Design the follower screw of an oil-injected compressor. A four-lobed male rotor drives it by contact, and together they trap and squeeze the air.

- Male rotor: 84 mm away, 120 mm across, lead 266.1 mm, right-handed. Lobe tip radius 4, leading flank 28, root fillet 3; its trailing flank is swept by a 3 mm edge radius on this rotor.
- Speed 4/5 of the male's, opposite way, up to 3,120 rpm.
- Housing bore 95 mm, from x = 0 to 222; gap at the discharge wall (222) 0.05 mm.
- Sealing bore 32.2 mm, from 222 to 276, its mouth chamfered 3 mm.
- Bearings, 25 mm bore: -22 to -7, 279 to 297 and 313 to 328, with a spacer between the last two inner rings; then an M25 x 1.5 nut, 12 wide.
- The inlet bearing's rollers slide on over the shaft end and leave 31.5 mm free.
- Torque 14 N m, thrust 1 kN, bending 300 N m at the discharge face.
- 3,000 a year, no rotor grinder.

Running at 4/5 speed means five flutes and a lead of 266.1 x 5/4 = 332.6 mm, of opposite hand. Each flute is the conjugate of the male lobe, set back 0.1 mm so that hot rotors don't bind. That leaves 94.8 mm over the tips, 0.1 off the bore.

Bending decides the steel and the discharge end. On the 32 mm journal 300 N m gives 93 MPa, turning over every revolution, so the piece is 42CrMo4 with a 3 mm fillet at the face. A shallow groove round the journal carries sealing oil.

The inlet end is a short stub. Its bearing ring is held by a circlip groove 23.9 mm across, for a ring without lugs that stays under the rollers' 31.5 mm.

It is turned, then the flanks are ball-milled on five axes. Journals, tips and discharge face are ground. With no rotor grinder the milling takes hours a piece, which is this part's weak point at volume.

CAD program (build123d, mm):

```python
"""Female rotor."""

import cmath
import functools
import math
from build123d import *

PX = (1, 0, 0)
NX = (-1, 0, 0)
SEAT_FIT = 0.01  # k5 bearing seats; the inlet bearings' outer rings are pressed into K7
ON_END = (Align.CENTER, Align.CENTER, Align.MIN)
CENTRES = 84
MALE_D, FEMALE_D, BORE_L = 120, 95, 222
LOBES, FLUTES, WRAP = 4, 5, 300
LOBE_FLANK, LOBE_TIP, LOBE_HEEL = 28, 4, 3  # radii of the asymmetric profile
LOBE_GAP, INLET_GAP, END_GAP = 0.1, 0.2, 0.05  # the lobes run unhardened in oil, at about 200 MPa
LOBE_PHASE = 10  # the male's first lobe stands so far past the mesh at the inlet
PITCH_R = CENTRES * LOBES / (LOBES + FLUTES)
MALE_LEAD = (BORE_L - INLET_GAP - END_GAP) * 360 / WRAP
FEMALE_LEAD = -MALE_LEAD * FLUTES / LOBES
FEMALE_JOURNAL = 32
JOURNAL_FILLET = 3  # at the discharge face, where the female bears 300 N m of rotating bending
JOURNAL_GROOVE = (249, 2, 0.6)  # carries the oil that seals a journal: x, radius, depth
CENTRE_DEEP = 6  # 60 degree centres
NU205 = (25, 52, 15, 6.8, 14)
NJ2205 = (25, 52, 18, 7.5, 13, 31.5, 34.7)
FEMALE_INLET_X = -22
STUB_END, STUB_CLIP = FEMALE_INLET_X - 4, (23.9, 1.3, 1.14, 2.4)  # a ring without lugs, which the rollers, with 31.5 under them, pass over: groove, its width, thickness, breadth
OIL_RING_X, BEARING_END, TAIL_X = 297, 328, 346


def seat(at, way, out=0):
    """A place whose z points along way, out further on."""
    return Location(Plane(Vector(at) + Vector(way) * out, z_dir=way))


def turned(*points):
    """The body of a half section, given as (diameter, z)."""
    with BuildPart() as body:
        with BuildSketch(Plane.XZ):
            with BuildLine():
                Polyline(*[(d / 2, z) for d, z in points], close=True)
            make_face()
        revolve(axis=Axis.Z)
    return body.part


def barrel(d, low, high, mode=Mode.ADD, top_d=None):
    """Adds a round step about z to the piece that is being built, or bores one; with top_d it is a cone."""
    with Locations((0, 0, low)):
        if top_d is None:
            Cylinder(d / 2, high - low, align=ON_END, mode=mode)
        else:
            Cone(d / 2, top_d / 2, high - low, align=ON_END, mode=mode)


def rims(*circles):
    """The round edges about z of the piece that is being built, each given as (diameter, z)."""
    return [edge for edge in edges().filter_by(GeomType.CIRCLE) if any(abs(2 * edge.radius - d) + abs(edge.arc_center - Vector(0, 0, z)) < 1e-4 for d, z in circles)]


def turn(degrees):
    return cmath.rect(1, math.radians(degrees))


@functools.cache
def male_lobe(steps=10):
    """Trailing flank, tip, leading flank and root fillet of one lobe, each as (point, normal), in complex numbers.
    The trailing flank is the path that the female's rounded edge sweeps."""
    def trailing(t):
        centre = (CENTRES - (FEMALE_D / 2 - LOBE_HEEL) * turn(t * LOBES / FLUTES)) * turn(t)
        normal = cmath.rect(1, cmath.phase(centre - PITCH_R * turn(t)))
        return centre - LOBE_HEEL * normal, normal

    def arc(centre, radius, start, end, count):
        return [(centre + radius * way, way) for way in (cmath.rect(1, start + (end - start) * k / count) for k in range(count + 1))]

    tip, low, high = MALE_D / 2 - LOBE_TIP, 0, 90
    for _ in range(40):  # where the flank meets the tip's rounding
        last = (low + high) / 2
        point, normal = trailing(last)
        low, high = (last, high) if abs(point - LOBE_TIP * normal) < tip else (low, last)
    upright_lobe = tip / (point - LOBE_TIP * normal)
    eye, root = MALE_D / 2 - LOBE_FLANK, CENTRES - FEMALE_D / 2 + LOBE_HEEL
    heel = cmath.rect(root, math.acos((root ** 2 + eye ** 2 - (LOBE_FLANK + LOBE_HEEL) ** 2) / (2 * root * eye)))
    return [[(p * upright_lobe, n * upright_lobe) for p, n in (trailing(last * (k / steps / 2) ** 2) for k in range(2 * steps + 1))],
            arc(tip, LOBE_TIP, cmath.phase(normal * upright_lobe), 0, 2 * steps),
            arc(eye, LOBE_FLANK, 0, cmath.phase(heel - eye), 2 * steps),
            arc(heel, -LOBE_HEEL, cmath.phase(heel - eye), cmath.phase(heel), steps // 2)]


def conjugate(point, normal):
    """The female's point that meets this point of the male: their common normal runs through the pitch point."""
    along = (point * normal.conjugate()).real
    t = -math.degrees(cmath.phase(point - normal * (along - math.sqrt(along ** 2 - abs(point) ** 2 + PITCH_R ** 2))))
    return ((point + LOBE_GAP * normal) * turn(t) - CENTRES) * turn(t * LOBES / FLUTES)


def screw_body(curves, count, way, lead):
    """A helical body along x from the curves of one lobe or flute, which repeat the way round that is given."""
    def spot(point, k):
        point *= turn(way * (360 * k / count + LOBE_PHASE * LOBES / count))
        return INLET_GAP, -point.real, point.imag

    first, last = curves[0][0], curves[-1][-1]
    with BuildLine() as section:
        for k in range(count):
            for curve in curves:
                Spline(*[spot(p, k) for p in curve])
            ThreePointArc(spot(last, k), spot(last * cmath.sqrt(first * turn(way * 360 / count) / last), k), spot(first, k + 1))
    length = BORE_L - INLET_GAP - END_GAP
    return Solid.extrude_linear_with_rotation(Face(section.wire()), (INLET_GAP, 0, 0), (length, 0, 0), 360 * length / lead)


def discharge_end(journal, bearing):
    """Half section of a rotor's sealing journal, bearing seat and nut thread."""
    bore, shoulder = bearing[0], OIL_RING_X - bearing[2]
    return [(0, BORE_L - END_GAP), (journal, BORE_L - END_GAP), (journal, shoulder - 0.5), (journal - 1, shoulder), (bore + SEAT_FIT, shoulder), (bore + SEAT_FIT, BEARING_END - 3),
            (bore - 2.4, BEARING_END - 3), (bore - 2.4, BEARING_END + 1), (bore, BEARING_END + 1), (bore, TAIL_X - 1.5), (bore - 3, TAIL_X), (0, TAIL_X)]


def stub_end():
    """Half section of the female rotor's inlet bearing seat, with the groove for its circlip."""
    bore, shoulder, end = NU205[0] + SEAT_FIT, FEMALE_INLET_X + NU205[2], STUB_END
    groove, slot, *_ = STUB_CLIP
    return [(0, end), (bore - 1, end), (bore, end + 0.5), (bore, FEMALE_INLET_X - slot), (groove, FEMALE_INLET_X - slot), (groove, FEMALE_INLET_X), (bore, FEMALE_INLET_X),
            (bore, shoulder), (FEMALE_JOURNAL - 1, shoulder), (FEMALE_JOURNAL - 1, INLET_GAP), (0, INLET_GAP)]


def discharge_shaft(journal, bearing):
    """The discharge end along x, with the fillet at its root and the journal's round oil groove."""
    (x, radius, deep), face, root = JOURNAL_GROOVE, BORE_L - END_GAP, journal + 2 * JOURNAL_FILLET + 2
    with BuildPart() as shaft:
        add(turned(*discharge_end(journal, bearing)))
        barrel(root, face - JOURNAL_FILLET, face)
        fillet(rims((journal, face)), JOURNAL_FILLET)
        with Locations((0, 0, x)):
            Torus(journal / 2 + radius - deep, radius, mode=Mode.SUBTRACT)
    return seat((0, 0, 0), PX) * shaft.part


def centre_holes(start):
    cone = turned((0, 0), (2 * CENTRE_DEEP * math.tan(math.radians(30)), 0), (0, CENTRE_DEEP))
    return [seat((start, 0, 0), PX) * cone, seat((TAIL_X, 0, 0), NX) * cone]


with BuildPart() as rotor:
    add(seat((0, 0, 0), PX) * turned(*stub_end()))
    add(screw_body([[conjugate(*p) for p in curve] for curve in male_lobe()], FLUTES, -1, FEMALE_LEAD))
    add(discharge_shaft(FEMALE_JOURNAL, NJ2205))
    add(centre_holes(STUB_END), mode=Mode.SUBTRACT)

result = rotor.part
```
